- Carries a robot vacuum's exhaust air from the blower to vents in the rear wall, and should keep the blower's hum out of the shell.
- Datum: the centre of the blower's mouth, z rearward, x toward the robot's middle.
- The mouth measures 26 wide × 18 high outside, and 5 mm of it can be gripped.
- The rear wall is curved: from inside it lies about 25.7 mm behind the mouth at x = +23 and 15.5 mm at x = −23. It is lowered into place from above, past the finished duct.
- Vents: nine upright slots, 3 × 22, 5.5 apart, centred at x = −1.
- A silencing foam, 42.6 × 24.6 × 6, must sit in the air's path.
- Warm, slightly dusty air; the blower turns at 15,000 rpm.
- One per robot, 300,000 a year.

A stiff duct would pass the blower's vibration on and need its own fastening. I press this one from EPDM rubber, which stands warm air and holds on by its own stretch.

The sleeve is 25.6 × 17.6 mm inside, so it is stretched by 0.4 mm over the mouth, along 5 mm. The wall is about 2.2 mm thick, but only 1.3 mm on the flare's steep sides, where they leave the sleeve. The horn weighs under 10 g, so it still keeps its shape without support.

Within 6 mm the horn flares to about 41.7 × 23.7 mm. The foam is a little larger, so it is held by its own squeeze against the flare. Beyond it the horn widens slightly, and the core draws out of that end.

The end is cut to the curve of the rear wall and stops 0.2 to 0.5 mm short of it. The shell can then come down without catching the rubber, at the price of a small leak into the body. Seven slots lie wholly inside the horn: 7 × 66 = 462 mm², more than the 23 × 15 = 345 mm² inside the blower's mouth.

The part in CadQuery (millimetres):

```python
"""Exhaust duct."""

from math import radians, tan
import cadquery as cq

WALL = 2.5
DRAFT = 0.6  # degrees
RADIUS = 175
LEDGE_TOP = 20.8
DECK = 70.4
FAN = (64, 104)
FAN_Z = 30
FAN_TOP = 48
OUTLET_X, OUTLET_W, OUTLET_Y = -27, 26, 42  # the blower's mouth, from its axis


def side_r(z, inset=0):
    """The radius of the side wall, which leans in by the draft."""
    return RADIUS - inset - (z - LEDGE_TOP) * tan(radians(DRAFT))


EXHAUST = cq.Plane(origin=(FAN[0] + OUTLET_X, FAN[1] + OUTLET_Y, (FAN_Z + FAN_TOP) / 2), xDir=(-1, 0, 0), normal=(0, 1, 0))
FOAM_W = 42
FOAM_H = 24
FOAM_AT = 6


def horn(more):
    """The duct's flare as a solid, larger by more on each side."""
    height = FAN_TOP - FAN_Z
    sections = []
    for z, width, high in ((-5, OUTLET_W, height), (0, OUTLET_W, height), (FOAM_AT, FOAM_W, FOAM_H), (30, FOAM_W + 1, FOAM_H + 1)):
        level = z - more / 4 * (z == FOAM_AT)
        section = cq.Workplane("XY", origin=(0, 0, level)).rect(width + 2 * more + z / 50, high + 2 * more + z / 50)
        sections.append(section.val())
    return cq.Workplane(obj=cq.Solid.makeLoft(sections, True))


def make_exhaust_duct():
    """A rubber horn from the blower's mouth, at z = 0, to the vents."""
    room = cq.Workplane("XY").circle(side_r(FAN_TOP + 8, WALL + 0.2)).extrude(DECK)
    room = cq.Workplane(obj=room.val().moved(cq.Location(EXHAUST).inverse))
    return horn(2).cut(horn(-0.2)).intersect(room)


result = make_exhaust_duct()
```
